A sheet-metal connector box closes the cable opening at the back of a robot's cast base, and this part keeps grinding dust and welding fume out of the joint. Measure from the box's middle. The box's rim is 190 mm wide and 148 mm high, with 2.5 mm walls; flanges 26 mm wide and 142 mm high stand outward on its left and right sides only. Four M5 screws at x = ±111, y = ±40 draw it toward the casting until 2 mm remains between them. The casting's opening is at most 192 mm wide and reaches from 68 mm below the middle to 64 mm above it. Cables pass through, and the box comes off for service. We need 100 a year.

The folded rim is not flat enough for a thin, hard gasket, so I use closed-cell foam. It is 3 mm thick and is squeezed to 2 mm, a third of its height, which takes up small errors at a light screw load.

The outline is as wide as the flanges and as high as the rim, 242 × 148 mm, and the window is 172 × 130 mm. At the sides this gives a band 35 mm wide, with 5.5 mm holes for the four screws. At top and bottom only the 2.5 mm edge of the wall presses on the foam. There the band is 9 mm wide, and the edge lies along its outer side. Below the opening, 6 mm of the band lies on iron.

The frame is cut from sheet by laser. For 100 a year a cutting die isn't worth keeping.

The part in build123d (millimetres):

```python
"""Base gasket. x and y start at the box's middle, with y up. z starts at the outside of the box's closed back and
runs toward the casting; the flanges' face is at z = 125."""

import math
from typing import NamedTuple
from build123d import *

Z = Vector(0, 0, 1)
SCREW_PITCH = {3: 0.5, 4: 0.7, 5: 0.8, 6: 1, 8: 1.25, 10: 1.5, 12: 1.75, 16: 2}
CLEARANCE = {3: 3.4, 4: 4.5, 5: 5.5, 6: 6.6, 8: 9, 10: 11, 12: 13.5, 16: 18}  # ISO 273
COUNTERBORE = {3: 6.5, 4: 8, 5: 10, 6: 11, 8: 15, 10: 18, 12: 20, 16: 26}  # DIN 974
CLINCH = {4: (5.4, 7.9), 5: (6.4, 8.7)}  # self-clinching nuts: shank, body


def spot(out, level, u, v):
    """The point (u, v) on the plane square to a main axis at that level: (y, z) for X, (x, z) for Y, (x, y) for Z."""
    return Vector(level, u, v) if abs(out.X) > 0.5 else Vector(u, level, v) if abs(out.Y) > 0.5 else Vector(u, v, level)


def grid(out, level, us, vs):
    return [spot(out, level, u, v) for u in us for v in vs]


def point(place, *p):
    return (place * Pos(Vector(*p))).position


def heading(place, *v):
    return (point(place, *v) - place.position).normalized()


class Holes(NamedTuple):
    """Like holes. out points out of the metal; sink is a counterbore (diameter, height) that rises above the spots."""
    spots: list
    out: Vector
    d: float
    depth: float
    pitch: float = 0
    blind: bool = False
    sink: tuple = ()
    reamed: bool = False
    countersink: float = 0


class Screws(NamedTuple):
    """Like screws. The spots lie under the heads; grip is what they clamp."""
    spots: list
    out: Vector
    size: int
    length: float
    grip: float
    standard: str = "ISO4762"

    def at(self, *places):
        return self._replace(spots=[point(p, s) for p in places for s in self.spots], out=heading(places[0], self.out))

    def clearance(self, sunk=0):
        return Holes(self.spots, self.out, CLEARANCE[self.size], self.grip, sink=(COUNTERBORE[self.size], sunk) if sunk else ())

    def tapped(self, through=0):
        pitch = SCREW_PITCH[self.size]
        depth = through or math.ceil(self.length - self.grip + 1.5 * pitch)
        return Holes([s - self.out * self.grip for s in self.spots], self.out, self.size, depth, pitch, blind=not through)

    def clinched(self, sheet):
        """The holes for their self-clinching nuts."""
        return Holes([s - self.out * self.grip for s in self.spots], self.out, CLINCH[self.size][0], sheet)


BOX_SHEET, BOX_FLANGE = 2.5, 26
GASKET = 3
GASKET_GAP = 2
CONNECTOR_BOX = (190, 148, 125)
CONNECTOR_SCREWS = Screws(grid(Z, CONNECTOR_BOX[2] - BOX_SHEET, (-111, 111), (-40, 40)), -Z, 5, 16, BOX_SHEET + GASKET_GAP)


def gasket(outside, inside, level, screws):
    """A foam frame for the gap over the face at that level. It is drawn at its free thickness and centred in the gap,
    so it runs 0.5 mm into the metal on each side."""
    with BuildPart() as frame:
        with BuildSketch(Plane.XY.offset(level + (GASKET_GAP - GASKET) / 2)):
            RectangleRounded(*outside, 4)
            RectangleRounded(*inside, 3, mode=Mode.SUBTRACT)
            with Locations(*[(s.X, s.Y) for s in screws.spots]):
                Circle(CLEARANCE[screws.size] / 2, mode=Mode.SUBTRACT)
        extrude(amount=GASKET)
    return frame.part


box = CONNECTOR_BOX
screws = CONNECTOR_SCREWS

wide, high, deep = box

result = gasket((wide + 2 * BOX_FLANGE, high), (wide - 18, high - 18), deep, screws)
```
